- An intermediate reduction in a gearmotor for a small robot car, 2:1 in and 2:1 out.
- Axial datum: the joint plane of the housing, z toward the wheel.
- Runs free on a fixed steel pin of 2 mm.
- Input: a 15-tooth pinion, 11.25 away, reaching up to z = 5.45.
- Output: a 30-tooth gear on that same neighbouring axis, z = 5.6 to 7.5, floating 0.15 either way.
- All teeth are module 0.5, 20 degrees, without profile shift.
- Below, another gear's hub ends at z = 3.15 and can sink by 0.15; above, the housing wall is at z = 8.05.
- Worst case is a stalled wheel: 0.08 N m on the output gear. Free speed is 400 rpm.
- Yearly need: 20,000, for greased indoor use.

The centres settle the teeth: 11.25 at module 0.5 needs 45 in a pair, so this gear has 30 toward the input and 15 toward the output. One acetal moulding carries both, and its 2.1 bore runs directly on the greased pin.

The small teeth decide the strength. A stall puts 0.08 / 0.0075 = 10.7 N on them. Over a 1.9 mm face that is 10.7 / (1.9 x 0.5 x 0.29) = 39 MPa, which acetal bears for short stalls. Between root and bore 2 mm of wall remains.

The large gear is 1.9 thick and ends 0.4 before the output gear. The pinion runs on to 0.15 from the housing wall and overlaps the output gear by 0.4 at each side, so nearly the full face stays in mesh as the parts float. At worst this gear sinks 0.3, with the hub below it, while the output gear rises 0.15: 0.05 of the face is then lost, and a stall gives 10.7 / (1.85 x 0.5 x 0.29) = 40 MPa, which acetal still bears. A countersink at the bore's lower end guides it on to the pin.

The model, in FreeCAD:

```python
"""Third gear. Here z = 0 is the large gear's lower face, which lies 3.3 above the housing's joint plane."""

import FreeCAD as App
import Part
from FreeCAD import Vector
from math import acos, cos, degrees, pi, radians, sin, tan

CASE_W = 18.6
CASE_WALL = 1.25
PIN_RUN = 2.1
MODULE = 0.5
PRESSURE = radians(20)
ADDENDUM = 0.95
DEDENDUM = 1.25
BACKLASH = 0.1
STAGE_PINION = 15
STAGE_TEETH = 30
END_PLAY = 0.15
THIRD_Z = 3.3
GEAR_T = 1.9
CASE_INSIDE = CASE_W / 2 - CASE_WALL


def polar(r, angle):
    return Vector(r * cos(radians(angle)), r * sin(radians(angle)), 0)


def spur_teeth(teeth, shift=0):
    """An involute wheel with a tooth on +x."""
    pitch_r = MODULE * teeth / 2
    base_r, tip_r, root_r = pitch_r * cos(PRESSURE), pitch_r + MODULE * (ADDENDUM + shift), pitch_r - MODULE * (DEDENDUM - shift)
    foot_r = max(base_r, root_r)

    def half_tooth(r):
        roll = acos(min(base_r / r, 1))
        return degrees((pi / 2 + 2 * shift * tan(PRESSURE)) / teeth - BACKLASH / 4 / pitch_r + tan(PRESSURE) - PRESSURE - tan(roll) + roll)

    edges = []
    for k in range(teeth):
        at, step = 360 * k / teeth, 360 / teeth
        foot, tip = half_tooth(foot_r), half_tooth(tip_r)
        mid_r = (foot_r + tip_r) / 2
        mid = half_tooth(mid_r)
        if foot_r > root_r:
            edges.append(Part.LineSegment(polar(root_r, at - foot), polar(foot_r, at - foot)).toShape())
        edges.append(Part.Arc(polar(foot_r, at - foot), polar(mid_r, at - mid), polar(tip_r, at - tip)).toShape())
        edges.append(Part.LineSegment(polar(tip_r, at - tip), polar(tip_r, at + tip)).toShape())
        edges.append(Part.Arc(polar(tip_r, at + tip), polar(mid_r, at + mid), polar(foot_r, at + foot)).toShape())
        if foot_r > root_r:
            edges.append(Part.LineSegment(polar(foot_r, at + foot), polar(root_r, at + foot)).toShape())
        edges.append(Part.LineSegment(polar(root_r, at + foot), polar(root_r, at + step - foot)).toShape())
    return Part.Face(Part.Wire(edges))


teeth = STAGE_TEETH
shift = 0
height = CASE_INSIDE - END_PLAY - THIRD_Z
bore = PIN_RUN

gear = spur_teeth(teeth, shift).extrude(Vector(0, 0, GEAR_T))
gear = gear.fuse(spur_teeth(STAGE_PINION).extrude(Vector(0, 0, height))).removeSplitter()
gear = gear.cut(Part.makeCylinder(bore / 2, height))
gear = gear.cut(Part.makeCone(bore / 2 + 0.3, bore / 2, 0.3))

result = gear
Part.show(result)
```
